Design the last driving gear of a positioner's tilt, with the shaft that carries it. All positions run outward from the side plate's inner face.

It meshes with a sector of module 2.5, 215 teeth, shift -0.35, 20 degree pressure angle, 25 wide from -37 to -12, at a centre distance of 283.75. A 25 x 52 x 23 roller bearing sits from -4.5 to 18.5, with a 6 mm spacer on each side. Beyond them a gearbox's hollow shaft runs from 24.5 to 116.5, bore 25, with an 8 mm keyway. An M10 end screw and washer must clamp the whole stack.

The gearbox gives 63 N m in normal use and 124 in a jam, when the teeth push with 8.5 kN. Flank pressure is estimated at 1,400 MPa, for under a million turns. Spatter and dust can reach the teeth. We build 200 a year.

The centre distance leaves room for 12 teeth. That few would be undercut without a profile shift of at least (17 - 12) / 17 = 0.29. I use +0.35, which also matches the sector's -0.35.

The root is then 25.5 mm across, barely more than the 25 mm shaft, so a separate gear would have no wall. Teeth and shaft are one piece of 42CrMo4, turned, hobbed, induction-hardened on the teeth for the 1,400 MPa, and ground on the seats.

The teeth are 28 wide and overlap the sector by 1.5 on each side. In a jam, 8.5 kN acts 31.5 mm from the bearing's middle: 268 N m, or 175 MPa in a 25 mm shaft.

The bearing seat is 25.01 for a tight ring, and the rest 24.97, to slide into the gearbox. The shaft stops 1 mm short of the hollow shaft's end, so the M10 screw pulls on the stack and not on the shaft.

The part in build123d (millimetres):

```python
"""Tilt pinion."""

import math
from collections import namedtuple
from build123d import *

def polar(radius, angle, centre=(0, 0)):
    return centre[0] + radius * math.cos(math.radians(angle)), centre[1] + radius * math.sin(math.radians(angle))


SNUG = 0.01
SLIP = 0.03
PLATE_X = 236
PLATE_T = 12
PLATE_OUT = PLATE_X + PLATE_T
REDUCER_FACE = 43.5
HOLLOW_D = 25
HOLLOW_END = 46
KEY_W, KEY_H, KEY_L, KEY_DEPTH = 8, 7, 50, 4  # DIN 6885 A for a shaft of 25
KEY_FLOOR = HOLLOW_D / 2 - KEY_DEPTH
SHAFT_D = HOLLOW_D - SLIP
SHAFT_SHORT = 1  # a shaft ends short of its washer, so that the end screw clamps the stack
END_SCREW, END_THREAD = 10, 26
Gear = namedtuple("Gear", "module teeth shift width")
PRESSURE_ANGLE, BACKLASH = 20, 0.15
TILT_PINION = Gear(2.5, 12, 0.35, 28)


def tip_radius(gear):
    return gear.module * (gear.teeth / 2 + 1 + gear.shift)


def root_radius(gear):
    return tip_radius(gear) - 2.25 * gear.module


ADAPTER_T = 15
Bearing = namedtuple("Bearing", "bore outside width inner_ring ball")
TILT_BEARING = Bearing(25, 52, 23, 33, 8)
TILT_REDUCER_X = PLATE_OUT + ADAPTER_T + REDUCER_FACE  # to the left; the pinion's own z runs outward from the left plate's inner face
TILT_KEY_Z = TILT_REDUCER_X - PLATE_X
SHORT_SLEEVE_L = 6
TILT_BEARING_END = TILT_KEY_Z - HOLLOW_END - SHORT_SLEEVE_L
TILT_BEARING_Z = TILT_BEARING_END - TILT_BEARING.width
TILT_TEETH_END, TILT_SHAFT_END = TILT_BEARING_Z - SHORT_SLEEVE_L, TILT_KEY_Z + HOLLOW_END - SHAFT_SHORT
TILT_PINION_SHAFT = [(TILT_BEARING.bore + SNUG, TILT_TEETH_END, 0), (TILT_BEARING.bore + SNUG, TILT_BEARING_END - 1, 0), (SHAFT_D, TILT_BEARING_END, 0), (SHAFT_D, TILT_SHAFT_END, 1)]


def chamfered(points):
    """A turned outline as (radius, z), with its chamfers cut."""
    corners, out = [Vector(d / 2, z) for d, z, _ in points], []
    for k, (here, (_, _, size)) in enumerate(zip(corners, points)):
        out += [here + (corners[(k + way) % len(corners)] - here).normalized() * size for way in (-1, 1)] if size else [here]
    return [(p.X, p.Y) for p in out]


def half_section(outside, inside=None):
    inside = inside or [(0, outside[0][1], 0), (0, outside[-1][1], 0)]
    with BuildSketch(Plane.XZ) as section:
        Polygon(*chamfered(outside + inside[::-1]), align=None)
    return section.sketch


def flank(gear):
    """One involute flank as (radius, angle from the tooth's middle), from its foot to the tip."""
    pressure, pitch = math.radians(PRESSURE_ANGLE), gear.module * gear.teeth / 2
    base = pitch * math.cos(pressure)
    half = (gear.module * (math.pi / 2 + 2 * gear.shift * math.tan(pressure)) - BACKLASH) / (2 * pitch) + math.tan(pressure) - pressure
    low, high = (math.sqrt(max(r / base, 1) ** 2 - 1) for r in (root_radius(gear), tip_radius(gear)))
    rolls = [low + (high - low) * k / 4 for k in range(5)]
    return [(base * math.hypot(1, roll), math.degrees(half - roll + math.atan(roll))) for roll in rolls]


def arc(radius, start, end):
    return Edge.make_three_point_arc(*[polar(radius, angle) for angle in (start, (start + end) / 2, end)])


def toothed_edges(gear, first, last):
    """The rim from the gap before tooth first to the gap after tooth last; tooth 0 stands on +x."""
    # The hob leaves a fillet in each root; the corners are drawn sharp
    pitch, root, side, edges = 360 / gear.teeth, root_radius(gear), flank(gear), []
    for k in range(first, last + 1):
        rising, falling = ([polar(r, k * pitch + way * a) for r, a in side] for way in (-1, 1))
        feet = [polar(root, k * pitch + way * side[0][1]) for way in (-1, 1)]
        start = (k - 0.5) * pitch if k == first else (k - 1) * pitch + side[0][1]
        edges += [arc(root, start, k * pitch - side[0][1]), Edge.make_spline([Vector(p) for p in rising]), Edge.make_spline([Vector(p) for p in falling]),
                  arc(tip_radius(gear), k * pitch - side[-1][1], k * pitch + side[-1][1])]
        if side[0][0] > root + 0.01:
            edges += [Edge.make_line(feet[0], rising[0]), Edge.make_line(feet[1], falling[0])]
    return edges + [arc(root, last * pitch + side[0][1], (last + 0.5) * pitch)]


def toothed_wheel(gear, z=0):
    return Pos(0, 0, z) * Face(Wire(toothed_edges(gear, 0, gear.teeth - 1)))


def key_seat(middle, floor=KEY_FLOOR):
    return Plane((floor, 0, middle), x_dir=(0, 0, 1), z_dir=(1, 0, 0))


def keyway(middle, length=KEY_L, width=KEY_W, floor=KEY_FLOOR):
    with BuildSketch(key_seat(middle, floor)) as slot:
        SlotOverall(length, width)
    return slot.sketch


with BuildPart() as pinion:
    revolve(half_section(TILT_PINION_SHAFT), Axis.Z)
    extrude(toothed_wheel(TILT_PINION, TILT_TEETH_END), amount=TILT_PINION.width, dir=(0, 0, -1))
    extrude(keyway(TILT_KEY_Z), amount=KEY_H, mode=Mode.SUBTRACT)
    with Locations((0, 0, TILT_SHAFT_END)):
        Hole(END_SCREW / 2, END_THREAD)

result = pinion.part
```
